The top block of a hydraulic reciprocating motor closes the cylinder and houses the reversing valve. Datum: axis and underside; x right, y back; mm.
- Cylinder: 101.5×7 spigot, 88.9 bore, 2.65 O-ring on 97.4 seat
- Tie rods: four, 15.9, on an 88.9 square
- Valve guide: 54×5 flange from z 7, then 25.3×9 spigot; three M6 screws on a 39 circle from 0°
- Spool: 25.38, from z 21–104 up to 28–111; its 7 mm middle land parts supply (below) from return, and stands at z 54.5 in mid-travel
- Stop plug: 29.9×17.5, with O-ring
- Cap: three 5/16-18 screws, 13.4 deep, on a 54 circle from 15°
- Detents: 6.35 balls at z 92, both ways along x; 7/16-20 retainers seated 46.5 out
- J1926 ports: supply 7/8-14 (front, x 22, z 40), return 1-5/16-12 (front, x −14.5, z 68.5), drain 7/16-20 (left, y −28, z 66)
- 103 bar, 92 l/min; 600 a year

The spool seals only by its fit, so its bore decides the process: ductile iron bar, milled, bored, then finished to 25.4 mm for 0.02 mm of clearance.

Three ring galleries, 38 mm across, surround the bore: supply, cylinder, return. They are 6.3 mm deep, which a boring bar can still cut, with 5 mm of iron between them. The middle one is 7 mm wide, like the spool's land, so 3.5 mm opens at each end of the travel.

The supply drilling passes beside the bore and cuts the gallery's flank. A 12 mm cross drilling from the left meets an upright one, 36 mm from the axis, that opens into the cylinder outside the guide's recess; the cross drilling's outer end is threaded for a 9/16-18 plug. The drain drilling runs into the return.

Opposed 6.5 mm bores take the detents. Each retainer sits in a 36 mm recess, 9 mm deep, with room for a socket. The height, 128.5 mm, is the spool's upper limit plus the stop plug.

CAD program (FreeCAD, mm):

```python
"""Upper housing."""

import FreeCAD as App
import Part
from FreeCAD import Vector
from math import cos, radians, sin, tan

INCH = 25.4
EDGE = 1  # the usual chamfer
# Threads: d, pitch, drill
UNC_5_16 = (7.938, INCH / 18, 6.6)
UNF_7_16 = (11.113, INCH / 20, 9.9)
UNF_9_16 = (14.288, INCH / 18, 12.9)
UNF_7_8 = (22.225, INCH / 14, 20.5)
UN_1_5_16 = (33.338, INCH / 12, 31.5)
M6 = (6, 1, 5)
# Ports: thread, depth, seat, seat_depth, taper
SAE_4 = (UNF_7_16, 11.5, 12.45, 2.4, 12)
SAE_6 = (UNF_9_16, 12.7, 15.7, 2.5, 12)
SAE_10 = (UNF_7_8, 16.7, 23.95, 2.7, 15)
SAE_16 = (UN_1_5_16, 19, 35.55, 3.5, 15)
BLOCK = 111
UPPER_H = 128.5
SOCKET_D = 101.6
SOCKET_H = 7
SOCKET_MOUTH = 103.2
SOCKET_LEAD = 2.1
TIE_PITCH = 88.9
TIE_HOLE = 17
FRONT, RIGHT, LEFT = App.Rotation(0, 0, 90), App.Rotation(90, 0, 90), App.Rotation(-90, 0, 90)
INLET_AT = (22, 40)
OUTLET_AT = (-14.5, 68.5)
UPPER_DRAIN_AT = (28, 66)
DETENT_AT = (0, 92)
DETENT_WELL_D, DETENT_WELL = 36, 9
VALVE_D, GALLERY_D = 25.4, 38  # the galleries are a quarter of the bore deep
SUPPLY_ZS, WORK_ZS, RETURN_ZS = (32, 46), (51, 58), (63, 76)
SUPPLY_WAY, RETURN_WAY, WORK_WAY, DRAIN_WAY = (14, 66), (16, 43.5), (12, 41), (6, 36)  # drill and depth
WORK_AT, RISER_X = (0, sum(WORK_ZS) / 2), -36
RECESS_D, DETENT_BORE = 57, 6.5
GUIDE_H = 5
GUIDE_CIRCLE = 39
GUIDE_RING_H = 9
GUIDE_TAP_DEPTH = 9
THROW = 7
SPOOL_L = 83
SPOOL_Z = SOCKET_H + GUIDE_H + GUIDE_RING_H + THROW
CAP_CIRCLE = 54
CAP_TURN = 15
CAP_TAP_DEPTH = 16
PLUG_L = UPPER_H - SPOOL_Z - SPOOL_L
PLUG_BORE, PLUG_BORE_H = 30, PLUG_L + 0.5


def down(x, y, z):
    """A placement at height z that faces down."""
    return App.Placement(Vector(x, y, z), App.Rotation(0, 0, 180))


def side(face, at):
    """A place on a side of the block; its z axis points out."""
    return App.Placement(face.multVec(Vector(at[0], at[1], BLOCK / 2)), face)


def placed(shape, placement):
    shape = shape.copy()
    shape.Placement = placement
    return shape


def on_circle(d, turn):
    """Three evenly spaced points on a circle."""
    angles = [radians(turn + 120 * i) for i in range(3)]
    return [(d / 2 * cos(a), d / 2 * sin(a)) for a in angles]


def turned(*points):
    """Revolves a half section, given as (diameter, z), about the z axis."""
    section = [Vector(d / 2, 0, z) for d, z in points]
    face = Part.Face(Part.makePolygon(section + section[:1]))
    return face.revolve(Vector(0, 0, 0), Vector(0, 0, 1), 360)


def bore(d, z0, z1):
    return turned((0, z0), (d, z0), (d, z1), (0, z1))


def point(d):
    """The length of a drill's point: 140 degrees, or flat on the large ones."""
    return d / 2 * tan(radians(20)) * (d <= 25)


def drilled(d, depth):
    return turned((0, 0), (d, 0), (d, -depth), (0, -depth - point(d)))


def drill_depth(pitch, depth):
    return round(depth + 2 * pitch, 1)


def tapped(thread, depth):
    d, pitch, drill = thread
    return drilled(drill, drill_depth(pitch, depth)).fuse(bore(d, -depth, 0))


def seat_foot(seat, seat_depth, taper):
    """The diameter at which a port's taper meets its 45 degree floor."""
    return seat - 2 * seat_depth * tan(radians(taper))


def port(size):
    thread, depth, seat, seat_depth, taper = size
    foot = seat_foot(seat, seat_depth, taper)
    return tapped(thread, depth).fuse(
        turned((0, 0), (seat, 0), (foot, -seat_depth), (0, -seat_depth - foot / 2))
    )


housing = Part.makeBox(BLOCK, BLOCK, UPPER_H, Vector(-BLOCK / 2, -BLOCK / 2, 0))
for x in (-TIE_PITCH / 2, TIE_PITCH / 2):
    for y in (-TIE_PITCH / 2, TIE_PITCH / 2):
        housing = housing.cut(Part.makeCylinder(TIE_HOLE / 2, UPPER_H, Vector(x, y, 0)))
housing = housing.cut(
    turned(
        (0, 0), (SOCKET_MOUTH, 0), (SOCKET_D, SOCKET_LEAD), (SOCKET_D, SOCKET_H),
        (RECESS_D, SOCKET_H), (RECESS_D, SOCKET_H + GUIDE_H),
        (VALVE_D, SOCKET_H + GUIDE_H), (VALVE_D, UPPER_H - PLUG_BORE_H), (PLUG_BORE, UPPER_H - PLUG_BORE_H),
        (PLUG_BORE, UPPER_H - EDGE), (PLUG_BORE + 2 * EDGE, UPPER_H), (0, UPPER_H),
    )
)
for zs in (SUPPLY_ZS, WORK_ZS, RETURN_ZS):
    housing = housing.cut(bore(GALLERY_D, *zs))

inlet = port(SAE_10).fuse(drilled(*SUPPLY_WAY))
housing = housing.cut(placed(inlet, side(FRONT, INLET_AT)))

outlet = port(SAE_16).fuse(bore(RETURN_WAY[0], -RETURN_WAY[1], 0))
housing = housing.cut(placed(outlet, side(FRONT, OUTLET_AT)))

work = port(SAE_6).fuse(bore(WORK_WAY[0], -WORK_WAY[1], 0))
housing = housing.cut(placed(work, side(LEFT, WORK_AT)))

riser = drilled(WORK_WAY[0], WORK_AT[1] - SOCKET_H)
housing = housing.cut(placed(riser, down(RISER_X, 0, SOCKET_H)))

drain = port(SAE_4).fuse(drilled(*DRAIN_WAY))
housing = housing.cut(placed(drain, side(LEFT, UPPER_DRAIN_AT)))

detent = (
    bore(DETENT_WELL_D, -DETENT_WELL, 0)
    .fuse(bore(DETENT_BORE, -BLOCK / 2, 0))
    .fuse(port(SAE_4).translated(Vector(0, 0, -DETENT_WELL)))
)
for face in (RIGHT, LEFT):
    housing = housing.cut(placed(detent, side(face, DETENT_AT)))

cap_tap = tapped(UNC_5_16, CAP_TAP_DEPTH)
for x, y in on_circle(CAP_CIRCLE, CAP_TURN):
    housing = housing.cut(cap_tap.translated(Vector(x, y, UPPER_H)))

guide_tap = tapped(M6, GUIDE_TAP_DEPTH)
for x, y in on_circle(GUIDE_CIRCLE, 0):
    housing = housing.cut(placed(guide_tap, down(x, y, SOCKET_H + GUIDE_H)))

result = housing.removeSplitter()
Part.show(result)
```
